- Inboard half of a wheel rim for a tubeless tyre on a small skid-turning robot.
- Datum: the wheel's mid-plane and axis; distances run inboard.
- Tyre: 8 inch bead seat, 202.4 mm across at the flange with a 5° taper; rim 102 mm wide over both flanges; about 2 bar.
- Outer half: its flat web has its back on the mid-plane, out to radius 69.
- Hub: pilot 34.3 mm across, with a shoulder 6 mm inboard.
- Valve: clamp-in, 90° stem, for an 8.5 mm hole. It must stay within the rim's width.
- A fixed bearing housing, 50 mm across, reaches in to 11 mm from the mid-plane.
- Loads: 48 N m of drive torque, and 21 N m of tilting moment when the tyre skids sideways.
- Wet and gritty surroundings; 400 a year.

The tilting moment is the hard case, because two flat webs lying together would bend like one thin plate. This web is therefore coned. It starts on the hub's shoulder, 6 mm from the outer half, and meets it at radius 63, so the pair forms a shallow box.

The dish is spun from 1.5 mm S355, which is strong, welds well and needs only a mandrel at 400 a year. From the web it climbs through a well, which lets the tyre be levered on, to a hump, the tapered bead seat and a lip 231 mm across. The hump keeps the bead from slipping into the well. It is wider than the seat beyond it, so the mandrel has to be split.

The 8.5 mm valve hole is drilled square to the well's sloping side. There the bent stem points inboard and ends level with the rim's edge, with nothing to spare. At the centre, 3.5 mm remains to the bearing housing.

CAD program (build123d, mm):

```python
"""Inner dish."""

from math import atan2, degrees, radians, tan
from build123d import *

tyre_w = 102
dish_t, dish_bend_r, dish_bore, lip_r = 1.5, 3, 34.5, 115.5
bead_d, bead_taper, bead_b = 202.4, 5, 11  # bead seat of an 8 inch rim, ETRTO, on the tyre's side of the sheet
hump_r, step_z = 100.7, 34  # the hump keeps a tubeless bead on its seat
well = [(71, dish_t), (82, 15), (91.5, step_z - 0.5)]  # r, z of the open face
web_rise, web_rs = 6, (20, 63)  # the inner dish is coned, so that the two dishes form a box against side loads
valve_hole_d = 8.5
flange_z = tyre_w / 2 - dish_t


def bead_r(z, under=0):
    """Radius of the bead seat at z, or of the sheet's other face."""
    return bead_d / 2 - under - (flange_z - z) * tan(radians(bead_taper))


def dish_face(rise):
    """The open face: web, well, hump, bead seat and lip."""
    web = [(web_rs[0], dish_t + rise), (web_rs[1], dish_t)] if rise else []
    seat = [(bead_r(z, dish_t), z) for z in (tyre_w / 2 - bead_b, tyre_w / 2)]
    points = [Vector(p) for p in ((dish_bore / 2, dish_t + rise), *web, *well, (hump_r, step_z), *seat, (lip_r, tyre_w / 2))]
    convex = [(b - a).cross(c - b).Z < 0 for a, b, c in zip(points, points[1:], points[2:])]
    with BuildLine() as face:
        FilletPolyline(*points, radius=[dish_bend_r + dish_t * outer for outer in convex])
    return face.wire()


def dish_section(rise):
    face = dish_face(rise)
    with BuildSketch(Plane.XZ) as section:
        with BuildLine():
            offset(face, dish_t, side=Side.RIGHT)
        make_face()
    return section.sketch


cone_angle = degrees(atan2(well[2][1] - well[1][1], well[2][0] - well[1][0]))
valve_place = Pos((well[1][0] + well[2][0]) / 2, 0, (well[1][1] + well[2][1]) / 2) * Rot(0, -cone_angle, 0)

with BuildPart() as part:
    revolve(dish_section(web_rise), Axis.Z)
    with Locations(valve_place):
        Hole(valve_hole_d / 2, 2 * dish_t)

result = part.part
```
